Open-topped enclosure for the radio receiver and power board of a spraying helicopter. Datum: centre of its underside; x forward, y left, z up. 100 a year, no mould budget.
- Stands on two upright plates, inner faces at y = ±24, top edges at z = 0; 2.9 mm tapping screws enter through them at x = −1 and 29, z = −6.
- Board 74 × 52 × 1.6, centred at x = 14, y = −4, screw holes 4 mm in from its edges; plugs stand 10 mm above it.
- Receiver 22 × 30 × 10 at x = −38, y = −14.
- Rear wall: 20 mm round switch, 21 mm deep.
- Left wall: power socket 16 × 8.5, 12 mm deep, two M3 screws 25 mm apart.
- Front wall: oval grommet for a 42 × 10 slot in a 2 mm panel.
- Flat lid 110 × 82, tapping screws 5.5 mm in from its edges.
- Vibration and drifting spray.

With no mould budget, the box is printed in PA12 powder, which allows lugs, posts and openings on every side in one piece.

Walls are 2 mm, as the grommet asks. The plan follows the lid, 110 × 82 mm, with a solid corner for each lid screw. Inside, four posts lift the board 7 mm, clear of its soldered side. Floor, posts, board and plugs add up to 20.6 mm, so a height of 26 mm leaves 5.4 mm for leads to turn under the lid.

The switch sits at y = 16 in the rear wall. Its 21 mm depth ends 11 mm short of the board and passes beside the receiver. The power socket goes in the left wall at x = 15, where 7 mm remain between it and the board. The lead slot is at z = 17, above the board.

Four lugs reach 11 mm down between the plates and touch their inner faces. Tapping screws bite straight into 2.3 mm holes in the plastic, so no inserts are needed.

Box, lid and grommet alone would not keep out the drifting spray: the lid lies on a bare rim, the leads leave most of the grommet's 38 × 6 mm opening free, and on a closed floor what gets in would collect. A wet power board can cost the pilot control, so the floor has a 4 mm drain hole at x = 14, y = 0, between the plates. At assembly the board is coated with protective lacquer, and neutral-cure silicone fills the grommet round the leads and seals the lid's rim.

The part in CadQuery (millimetres):

```python
"""Rear box."""

import cadquery as cq

SIDES = (-1, 1)  # right, left
CLEAR = {3: 3.4, 4: 4.5, 5: 5.5, 6: 6.6}  # ISO 273 medium
PILOT = 2.3  # for 2.9 tapping screws
UPPER_IN = 24
BOX_WALL = 2
BOX_BOSS = 5.5
SWITCH_D = 20
DRAIN_D, DRAIN_AT = 4, (14, 0)  # in the floor, between the upper plates
REAR_BOX, REAR_BOX_X, REAR_BOX_Z, REAR_LUG_X = (110, 82, 26), -244, 436, (-245, -215)
BOARD_RISE = 7
REAR_LEADS = (-8, 17)
REAR_GROMMET = (42, 10)
BUS_BOARD, BUS_BOARD_AT = (74, 52), (14, -4)
XT60, XT60_AT, XT60_SCREW = (16, 8.5), (15, 14), 12.5  # the flight battery's socket, in the left wall
BOARD_INSET = 4
LOW = (True, True, False)


LUG_HOLES = [(x - REAR_BOX_X, REAR_BOX_Z - 6 - REAR_BOX_Z) for x in REAR_LUG_X]


def lid_screws(size):
    return [(u * (size[0] / 2 - BOX_BOSS), v * (size[1] / 2 - BOX_BOSS)) for u in SIDES for v in SIDES]


def board_screws(size, centre=(0, 0)):
    return [(centre[0] + u * (size[0] / 2 - BOARD_INSET), centre[1] + v * (size[1] / 2 - BOARD_INSET)) for u in SIDES for v in SIDES]


def enclosure(size, board, board_at):
    floor = cq.Workplane("XY", origin=(0, 0, BOX_WALL))
    posts = floor.pushPoints(lid_screws(size)).rect(9, 9).extrude(size[2]).edges("|Z").fillet(3)
    cavity = (
        cq.Workplane("XY", origin=(0, 0, BOX_WALL))
        .box(size[0] - 2 * BOX_WALL, size[1] - 2 * BOX_WALL, size[2], centered=LOW)
        .edges("|Z")
        .fillet(1.5)
        .cut(posts)
    )
    return (
        cq.Workplane("XY")
        .box(*size, centered=LOW)
        .edges("|Z")
        .fillet(3)
        .faces("<Z")
        .edges()
        .chamfer(1)
        .cut(cavity)
        .copyWorkplane(cq.Workplane("XY", origin=(0, 0, size[2])))
        .pushPoints(lid_screws(size))
        .hole(PILOT, 10)
        .copyWorkplane(cq.Workplane("XY", origin=(0, 0, BOX_WALL)))
        .pushPoints(board_screws(board, board_at))
        .circle(6.5 / 2)
        .extrude(BOARD_RISE)
        .copyWorkplane(cq.Workplane("XY", origin=(0, 0, BOX_WALL + BOARD_RISE)))
        .pushPoints(board_screws(board, board_at))
        .hole(PILOT, BOARD_RISE + 1.2)
    )


box = enclosure(REAR_BOX, BUS_BOARD, BUS_BOARD_AT)

# lugs between the upper plates
lugs = (
    cq.Workplane("XY", origin=(0, 0, -11))
    .pushPoints([(x, s * (15 + UPPER_IN) / 2) for x, z in LUG_HOLES for s in SIDES])
    .rect(10, UPPER_IN - 15)
    .extrude(11.5)
)
lug_bores = cq.Workplane("XZ").pushPoints(LUG_HOLES).circle(PILOT / 2).extrude(UPPER_IN, both=True)
box = box.union(lugs).cut(lug_bores)

# leads
leads = (
    cq.Workplane("YZ", origin=(REAR_BOX[0] / 2, 0, 0))
    .center(*REAR_LEADS)
    .slot2D(*REAR_GROMMET)
    .extrude(-BOX_WALL)
)
# ignition switch
switch = cq.Workplane("YZ", origin=(-REAR_BOX[0] / 2, 16, 14)).circle(SWITCH_D / 2).extrude(BOX_WALL)
# lets out spray that gets in
drain = cq.Workplane("XY").center(*DRAIN_AT).circle(DRAIN_D / 2).extrude(BOX_WALL)
socket = (
    cq.Workplane("XZ", origin=(0, REAR_BOX[1] / 2, 0))
    .center(*XT60_AT)
    .rect(XT60[0] + 0.5, XT60[1] + 0.5)
    .pushPoints([(-XT60_SCREW, 0), (XT60_SCREW, 0)])
    .circle(CLEAR[3] / 2)
    .extrude(BOX_WALL)
)

result = box.cut(leads).cut(switch).cut(drain).cut(socket)
```
